- Job: the removable floor of a small delivery robot's cargo bay, over its battery and boards.
- Datum: the bay's front wall and its centre line. The bay is 310.5 mm long and 290 wide, with 31 mm rear corners.
- It lies on a ledge 18 mm wide all round. A foam gasket in the ledge, 11 to 16 mm from the walls, is squeezed by 1.2 mm and pushes up with up to 0.17 N/mm.
- M3 threads in the ledge, 7 mm from the walls: front and rear at 27.6 and 82.8 each side of the centre; both sides at 7, 66.3, 125.6, 184.9 and 244.2 from the front. Two more are 14 mm from both walls in the rear corners.
- A closed cup, 35 mm inside, is glued underneath, 260.5 mm from the front on the centre line. A fingertip must lift the floor there.
- Load: a 3 kg box, 250 mm square. Leads run 2.6 mm below.
- Drinks get spilled on it.
- 20 a year.

A flat plate does this job, so it is cut from 3 mm white ABS sheet, which spilled drinks don't harm.

It measures 308.5 x 288 mm, 1 mm clear of every wall. The 3 kg box, spread over the opening, sags it by about 1.4 mm, and the leads are 2.6 mm below. The same 3 kg on a point in the middle would sag it by 2 to 4 mm, which may reach the leads.

All twenty threads are used. They are 59 mm apart at most, and between two of them the gasket bows the edge by about 0.3 mm, so the seal stays squeezed. The holes are 3.8 mm, to allow for scatter in the ledge's threads.

The lifting hole is 25 mm. A fingertip passes it and finds a 5 mm lip to hook over the 35 mm cup.

The part in FreeCAD (millimetres):

```python
"""Cargo floor. The bay's front wall is at x = -70.5 and its centre line at y = 0; x runs to the rear, and z = 0 is the floor's underside."""

import FreeCAD as App
import Part
from FreeCAD import Vector

TAIL, HALF_W = 255, 160
TAIL_R = 46  # upright corners
JOINT_X = -73
RIM_W = 15
SHELL = 2.5
FLOOR_T = 3
KERB_X = JOINT_X + SHELL
FLOOR_EDGE = 7
FLOOR_X, FLOOR_Y, FLOOR_CORNER = (KERB_X + FLOOR_EDGE, TAIL - RIM_W - FLOOR_EDGE), HALF_W - RIM_W - FLOOR_EDGE, 7
FLOOR_SPANS = 5  # along each edge: the screws stand close, so that the thin floor stays down on the gasket between them
FLOOR_SCREWS = [*[(x, FLOOR_Y * (2 * k / FLOOR_SPANS - 1)) for x in FLOOR_X for k in range(1, FLOOR_SPANS)],
                *[(FLOOR_X[0] + (FLOOR_X[1] - FLOOR_X[0]) * k / FLOOR_SPANS, s * FLOOR_Y) for k in range(FLOOR_SPANS) for s in (-1, 1)],
                *[(FLOOR_X[1] - FLOOR_CORNER, s * (FLOOR_Y - FLOOR_CORNER)) for s in (-1, 1)]]
FINGER_X = 190
FINGER_D = 25
M3_WIDE = 3.8


def bay(inset, corner=3):
    """The bay's floor seen from above, drawn in by inset."""
    front, tail = KERB_X + inset, TAIL - RIM_W - inset
    half_w = HALF_W - RIM_W - inset
    tail_r = TAIL_R - RIM_W - inset
    up = Vector(0, 0, 1)
    return Part.Face(Part.Wire([
        Part.makeLine(Vector(front + corner, -half_w, 0), Vector(tail - tail_r, -half_w, 0)),
        Part.makeCircle(tail_r, Vector(tail - tail_r, -half_w + tail_r, 0), up, 270, 360),
        Part.makeLine(Vector(tail, -half_w + tail_r, 0), Vector(tail, half_w - tail_r, 0)),
        Part.makeCircle(tail_r, Vector(tail - tail_r, half_w - tail_r, 0), up, 0, 90),
        Part.makeLine(Vector(tail - tail_r, half_w, 0), Vector(front + corner, half_w, 0)),
        Part.makeCircle(corner, Vector(front + corner, half_w - corner, 0), up, 90, 180),
        Part.makeLine(Vector(front, half_w - corner, 0), Vector(front, -half_w + corner, 0)),
        Part.makeCircle(corner, Vector(front + corner, -half_w + corner, 0), up, 180, 270),
    ]))


floor = bay(1).extrude(Vector(0, 0, FLOOR_T))
holes = [Part.makeCylinder(M3_WIDE / 2, FLOOR_T + 2, Vector(x, y, -1)) for x, y in FLOOR_SCREWS]
holes.append(Part.makeCylinder(FINGER_D / 2, FLOOR_T + 2, Vector(FINGER_X, 0, -1)))

result = floor.cut(holes)
Part.show(result)
```
